- Purpose: keeps a telescoping handrail from swinging round, and ends its height travel at both ends.
- Seat: a reamed boss in the outer post, bore 17.97 mm, 12 mm long. Its inner end is the datum.
- Stem: a round tube, 45 mm outside. At the slot's middle its outer face lies 0.5 mm beyond the datum, its wall is 4 mm thick, and the slot is 10.1 mm wide and 217 mm long. The handrail must travel 200 mm.
- Inside the stem a coiled lead begins 8 mm from the datum; stay clear of it.
- Loads: 6.6 kN across the slot when someone pushes the grip sideways, 675 N along it if the clamp slips.
- The post's inside can't be reached, so the key goes in and comes out from outside.
- Quantity: 240 a year.

A round shank is easy to seat and a flat tongue bears well on a slot, so the key has both. It is turned from C45, then two flats are milled, and it is zinc-plated.

The shank is 18 mm across and 12 long, pressed into its boss, with a 0.5 mm chamfer at each end.

The tongue is 17 mm across, cut to 10 mm between the flats, which leaves 0.05 mm a side in the slot. Those 17 mm, taken from the slot's 217, leave the 200 mm of travel. It is 5.5 mm deep. The stem is round, so its wall ends 4.5 mm from the datum at the slot's middle, but 5.2 mm from it at the slot's edges, where the flats bear. The tongue covers the whole wall and reaches 0.3 mm past it there, still 2.5 mm clear of the lead.

Each flat is 13.7 mm long, so 6.6 kN on a 4 mm wall is about 120 MPa. A round pin would touch the slot only along a line.

An M6 thread in the outer end lets a screw draw the key out.

The model, in CadQuery:

```python
"""Stem key. Its flats lie on the whole wall of the stem's slot, and keep the handrail from swinging. The thread is for drawing it out."""

import cadquery as cq

STEM_KEY_D, STEM_KEY, KEY_BOSS = 18, (10, 5.5), (25, 12)  # the key's tongue: width, depth
LEAD_IN = 0.5  # chamfer on rods and seats
PITCH = {3: 0.5, 4: 0.7, 5: 0.8, 6: 1, 8: 1.25, 10: 1.5, 12: 1.75, 16: 2, 20: 2.5}
SIDES = (-1, 1)


def tapped(body, d, depth):
    """A blind thread in the top face, with the tap drill's run-out below it."""
    drill = round(d - PITCH[d], 1)
    return body.faces(">Z").workplane(origin=(0, 0, 0)).cboreHole(drill, d, depth, depth + 3 * PITCH[d])


(width, depth), r, length = STEM_KEY, STEM_KEY_D / 2, KEY_BOSS[1]
part = (
    cq.Workplane("XZ")
    .polyline([(0, -depth), (r - LEAD_IN, -depth), (r - LEAD_IN, 0), (r, LEAD_IN), (r, length - LEAD_IN), (r - LEAD_IN, length), (0, length)])
    .close()
    .revolve(360, (0, 0), (0, 1))
)
flats = (
    cq.Workplane("XY")
    .pushPoints([(0, side * (width / 2 + r) / 2) for side in SIDES])
    .rect(2 * r, r - width / 2)
    .extrude(-depth)
)
part = tapped(part.cut(flats), 6, 7)

result = part
```
